Under each fin tower of a processor cooler, the fan's lowest arc blows through a space that the full fins leave free. Fill part of it with cooling surface.

Measure x from the cooler's centre along the air, y across, z up from the processor's lid. Two upright 6 mm heat pipes at (45, ±9) bring the heat. They can't stand more than about 180 °C in assembly. The full fins start at z = 37; stay above z = 20. Other pipes pass at x = 39, leaning outward: at z = 24 the nearest has its axis at y = ±17.6, and it moves out to ±20.5 higher up.

The fan needs everything inside x = 17 clear. Springs and nuts, 11 mm across, stand at (53.5, ±26), and a driver comes down to them. Don't go beyond x = 67 or y = ±30, since the air out there cools the board's regulators. Two per cooler, 40,000 a year.

Only two pipes feed these fins, so they stay narrow. I use eight aluminium 1050 fins, 0.3 thick at 1.6 pitch. They fill 12.8 mm, from z = 24.2 up to the full fins.

All eight share one outline, so one die setting stamps and stacks them. Toward the fan they reach y = ±26. An open slot 7 wide at x = 39 lets the leaning pipes through with 0.5 on each side. Outside that slot the fin narrows to a nose that passes between the two nuts and ends at x = 60.

Each pipe hole has a collar as high as the pitch, which spaces the fins and gives the solder a surface. The hole is a keyhole: its round seat leaves 0.05 for solder, and a needle can lay paste down the 4 mm small end once the fins are in place. A pair of flanges at the nose ties the outer edges together. Nickel plating lets low-melting solder wet the aluminium.

CAD program (CadQuery, mm):

```python
"""Short fins. Here z counts from the underside of the lowest fin, 24.2 above the processor's lid."""

import cadquery as cq

PIPE_D = 6
PIPES = [(45, 9, 22, 143.5, 1), (39, 20.5, 23, 143.5, -1), (39, 32, 25, 145, 1), (39, 43.5, 27.5, 142.5, -1)]
SOLDER_GAP = 0.05
SEAT_D = PIPE_D + 2 * SOLDER_GAP
FIN_T = 0.3
FIN_PITCH = 1.6
SHORT_FINS = 8
OUT_X = 60
IN_X = 17.5
RECESS_X = 57.5
BAY_X = 47.5
SHORT_Y, PRONG_Y = 26, 20  # all short fins have one outline
NOSE = [(RECESS_X, 7.5, 2), (OUT_X, 13.5, 2), (OUT_X, 19.5, 0.5), (BAY_X, 17, 4)]
LOCK_W = 7
LOCK_GAP = 0.8
RISER_W, SHORT_RISER_FROM = 7, 14  # openings where pipes lean through the fins
PASTE_D, PASTE_IN = 4, 0.4  # each collar is a keyhole: a needle lays solder paste down its small end, which is wide enough to draw the collar round


def both_sides(corners):
    """A whole outline from its half at +y."""
    return [(x, -y, r) for x, y, r in reversed(corners)] + corners


def pipe_holes(pipes):
    return [(x, side * y) for x, y, *_ in pipes for side in (1, -1)]


def rounded(corners, height):
    """The plate inside corners (x, y, radius)."""
    plate = cq.Workplane("XY").polyline([(x, y) for x, y, _ in corners]).close().extrude(height)
    for x, y, r in corners:
        plate = plate.edges(cq.selectors.NearestToPointSelector((x, y, height / 2))).fillet(r)
    return plate


LEG_X = PIPES[-1][0]
SHORT_FIN = both_sides(NOSE + [
    (BAY_X, PRONG_Y + 2.5, 0.3), (LEG_X + RISER_W / 2, PRONG_Y, 0.5), (LEG_X + RISER_W / 2, SHORT_RISER_FROM, 3),
    (LEG_X - RISER_W / 2, SHORT_RISER_FROM, 3), (LEG_X - RISER_W / 2, SHORT_Y, 0.5), (IN_X, SHORT_Y, 0.5)])


def keyholes(at, d, wall=0):
    seats = cq.Workplane("XY").pushPoints(at).circle(d / 2 + wall).extrude(FIN_PITCH)
    paste = (
        cq.Workplane("XY", origin=(PASTE_IN - d / 2, 0, 0))
        .pushPoints(at)
        .circle(PASTE_D / 2 + wall)
        .extrude(FIN_PITCH)
    )
    return seats.union(paste)


def fin_stack(outline, count, holes):
    """Zipped fins: flanges and collars reach the next fin, and those of the last one the next stack."""
    lock_y = (LOCK_W + LOCK_GAP) / 4
    flanges = (
        cq.Workplane("XY")
        .pushPoints([(RECESS_X - FIN_T / 2, lock_y), (RECESS_X - FIN_T / 2, -lock_y)])
        .rect(FIN_T, (LOCK_W - LOCK_GAP) / 2)
        .extrude(FIN_PITCH)
    )
    fin = (
        rounded(outline, FIN_T)
        .union(flanges)
        .union(keyholes(holes, SEAT_D, FIN_T))
        .cut(keyholes(holes, SEAT_D))
    )
    stack = fin
    for i in range(1, count):
        stack = stack.union(fin.translate((0, 0, i * FIN_PITCH)))
    return stack


result = fin_stack(SHORT_FIN, SHORT_FINS, pipe_holes(PIPES[:1]))
```
